- Two posts join a lamp's horizontal steel tube to the canopy above and carry the wires between them.
- Datum: the axis of the tube, which is 14 mm across with a 6.7 mm hole in its top. The joint is permanent and visible.
- The canopy's outside face lies 13.5 mm above the datum. Its hole is 10.3 mm.
- Stacked inside, from that face up: canopy 0.8, plate 2, washer 0.9, lamp nut M10 x 1 of 4, two plastic ears of 4 together, then a screw-on bushing with 5 mm of thread.
- Two 2.6 mm leads run through, in a soft sleeve 6.8 mm across with a 6 mm bore.
- Up to 265 N of pull along the post.
- Brushed nickel look, indoors. 40,000 a year.

I turn the post from mild steel bar in one piece: a 14 mm body, as wide as the tube, and an M10 x 1 nipple. The shoulder between them meets the canopy 13.5 mm above the tube's axis.

The stack takes 11.7 mm of the nipple. At 15.5 mm long it gives the bushing 3.8 mm of thread without bottoming in its 5.

The bore is 6.7 mm, so the 6.8 mm sleeve stays in by its own squeeze and the two leads fit side by side. Under the thread about 1 mm of wall remains, some 25 mm², so 265 N is only 11 MPa.

The foot is milled to a 14.1 mm saddle, which leaves 0.05 mm all round for the braze to creep into. The body stops 2.5 mm above the tube's axis; that leaves the saddle's tips 0.4 mm thick instead of running out to a knife edge. The nickel goes on after brazing, over post and tube together.

CAD program (CadQuery, mm):

```python
"""Post."""

import cadquery as cq

BAR_D = 14
STUB_L, SADDLE_TIP, EDGE = 13.5, 2.5, 0.2
SADDLE_D = BAR_D + 0.1  # brazing gap
LAMP_D = 10
LEAD_IN = 0.6
NIPPLE_L = 15.5
POST_BORE = 6.7

saddle = cq.Workplane("XZ").circle(SADDLE_D / 2).extrude(BAR_D, both=True)

post = (
    cq.Workplane("XY", origin=(0, 0, SADDLE_TIP))
    .circle(BAR_D / 2)
    .extrude(STUB_L - SADDLE_TIP)
    .faces(">Z")
    .edges()
    .chamfer(EDGE)
    .faces(">Z")
    .workplane()
    .circle(LAMP_D / 2)
    .extrude(NIPPLE_L)
    .faces(">Z")
    .edges()
    .chamfer(LEAD_IN)
    .faces(">Z")
    .workplane()
    .hole(POST_BORE)
    .cut(saddle)
)

result = post
```
